- Joins a carton gripper to a robot's tool flange.
- Flange, to ISO 9409-1-80-6-M8: 100 mm across, 50 mm bore, six M8 threads on an 80 mm circle, and an 8 mm pin hole 40 mm from the centre. Screws may enter it by 10 mm at most.
- The gripper must return to the same place after removal.
- Below hang two upright side plates, 10 mm thick, with their middles 79 mm either side of the centre. Their top edges are 132 mm long.
- A 13 mm bundle of hoses comes down the middle in a rubber bush, 50 mm across. The bush has a rim of 57 × 3 mm that must be held.
- Load: 20 kg in all, swung at speed.
- Light; indoors; 1,500 a year.

The plate must locate on the flange, grip the side plates and let the hoses through. I mill it from 6061-T6, 180 × 160 × 14 mm, and anodise it.

A recess of 100 mm, 2 mm deep, centres it on the flange, and an 8 mm reamed hole for a dowel fixes its angle, so the gripper goes back where it was. Under the recess 12 mm remain. An M8 × 20 screw from below then enters the flange by 8 mm, inside the limit of 10.

The 50 mm bore takes the hose bush. A 58 mm step, 3 mm deep, catches its rim under the flange, so the bush needs no fixing of its own.

Three M5 screws hold each side plate, on lines 79 mm from the centre. Their heads are sunk 8 mm, which leaves 6 mm of plate to clamp. Strength isn't critical: three times the 196 N load on one side, 44 mm from the nearest flange screws, gives about 590 × 44/(142 × 12²/6) = 7.6 MPa.

The part in CadQuery (millimetres):

```python
"""Top plate. The robot flange's face lies at z = -100, its centre on the z axis; the gripper hangs toward -z."""

import math
import cadquery as cq

HAND = 100
LEAD_IN = 0.5
CLEAR = {5: 5.5, 8: 9}  # ISO 273, medium
WRIST_BORE = 50
FLANGE = 100
FLANGE_PIN = (40, 0)
TOP_PLATE = -112
FRAME_SIDE = 84
FRAME_PLATE = 10
DRILL_POINT = math.tan(math.radians(20)) / 2  # length of a 140 degree point, in diameters
BUSH_RIM, TOP_FACE = 3, -HAND + 2  # the hose bush's rim is caught under the flange, which a recess centres

plate = (
    cq.Workplane("XY", origin=(0, 0, TOP_PLATE))
    .box(180, 160, TOP_FACE - TOP_PLATE, centered=(True, True, False))
    .edges("|Z")
    .fillet(3)
)

# flange recess with a lead-in
plate = (
    plate.faces(">Z")
    .workplane(origin=(0, 0, 0))
    .hole(FLANGE, TOP_FACE + HAND)
    .faces(">Z")
    .edges(cq.selectors.RadiusNthSelector(-1))
    .chamfer(LEAD_IN)
)

# wrist bore with the bush's seat, and the flange screws
plate = (
    plate.faces(">Z")
    .workplane(offset=-HAND - TOP_FACE, origin=(0, 0, 0))
    .cboreHole(WRIST_BORE, WRIST_BORE + 8, BUSH_RIM)
    .faces(">Z")
    .workplane(offset=-HAND - TOP_FACE, origin=(0, 0, 0))
    .polarArray(40, 30, 360, 6)
    .hole(CLEAR[8])
)

# reamed hole for the flange pin
pin, depth = 8, 8.5
drill = pin - 0.2
pin_hole = (
    cq.Workplane("XZ", origin=(*FLANGE_PIN, -HAND))
    .polyline([
        (0, 0),
        (pin / 2 + LEAD_IN, 0),
        (pin / 2, -LEAD_IN),
        (pin / 2, -depth),
        (drill / 2, -depth),
        (drill / 2, -depth - 1),
        (0, -depth - 1 - drill * DRILL_POINT),
    ])
    .close()
    .revolve(360, (0, 0), (0, 1))
)
plate = plate.cut(pin_hole)

# frame screws
result = (
    plate.faces(">Z")
    .workplane(origin=(0, 0, 0))
    .rarray(2 * FRAME_SIDE - FRAME_PLATE, 50, 2, 3)
    .cboreHole(CLEAR[5], 10, TOP_FACE + HAND + 6)
)
```
